- Holds a safety laser scanner of 330 g in the corner of a mobile robot, beyond the end of its supporting bracket.
- Datum: scanner axis; the robot's corner lies toward +x, −y.
- Scanner: M4 threads in its underside at (15.6, 15.6) and (−15.6, −15.6), 9 deep.
- Bracket: M5 threads at (−76, 20) and (−50, 32); it ends at x = −36. At one of the two corners it ends at x = −6 but lies 25 lower, with a sleeve 12 across on each thread.
- The scanner's underside may stand at most 6 above the fixing face.
- Skirt inside: walls at x = 48 and y = −46, joined by a radius of 68 about (−20, 22).
- Bumps of 5 g; dry indoor air.
- 400 a year, the same for both corners.

This is a short cantilever whose only job is to hold the scanner still and level. A flat blank does it: 4 mm S235, laser-cut and zinc-plated, with no bends to upset the level.

At 5 g the scanner pulls with 16 N, 59 mm from the nearer screw. That is about 1 N m on a section some 62 mm wide, under 6 MPa. The thickness is there for stiffness and for the countersinks.

The plate is widest beside the bracket and ends 28 mm past the scanner's axis. A sharp corner at (28, −28) would lie 69 mm from the centre of the skirt's radius and touch it. Cut off at 45°, the plate stays 10 mm clear. All corners are rounded to 6 mm.

The scanner's M4 screws are countersunk from below, and the two M5 pass 5.5 mm holes.

The part in CadQuery (millimetres):

```python
"""Scanner plate."""

import math
import cadquery as cq

SCANNER_PLATE_T = 4
SCANNER_PLATE_SCREWS = [(-76, 20), (-50, 32)]
CLEAR = {3: 3.4, 4: 4.5, 5: 5.5, 6: 6.6, 8: 9}


def polar(radius, degrees):
    return radius * math.cos(math.radians(degrees)), radius * math.sin(math.radians(degrees))


def ring_of(circle, angles):
    return [polar(circle / 2, a) for a in angles]


SCANNER_PLATE_SINKS = ring_of(44, (45, 225))

plate = (
    cq.Workplane("XY")
    .polyline([(-88, 4), (-20, -28), (10, -28), (28, -10), (28, 30), (-40, 43), (-88, 43)])
    .close()
    .extrude(SCANNER_PLATE_T)
    .edges("|Z")
    .fillet(6)
    .faces(">Z")
    .workplane(origin=(0, 0, 0))
    .pushPoints(SCANNER_PLATE_SCREWS)
    .hole(CLEAR[5])
)

# The sinks open on the underside, where the workplane's y runs along -Y
plate = (
    plate.faces("<Z")
    .workplane(origin=(0, 0, 0))
    .pushPoints([(x, -y) for x, y in SCANNER_PLATE_SINKS])
    .cskHole(CLEAR[4], 9.4, 90)
)

result = plate
```
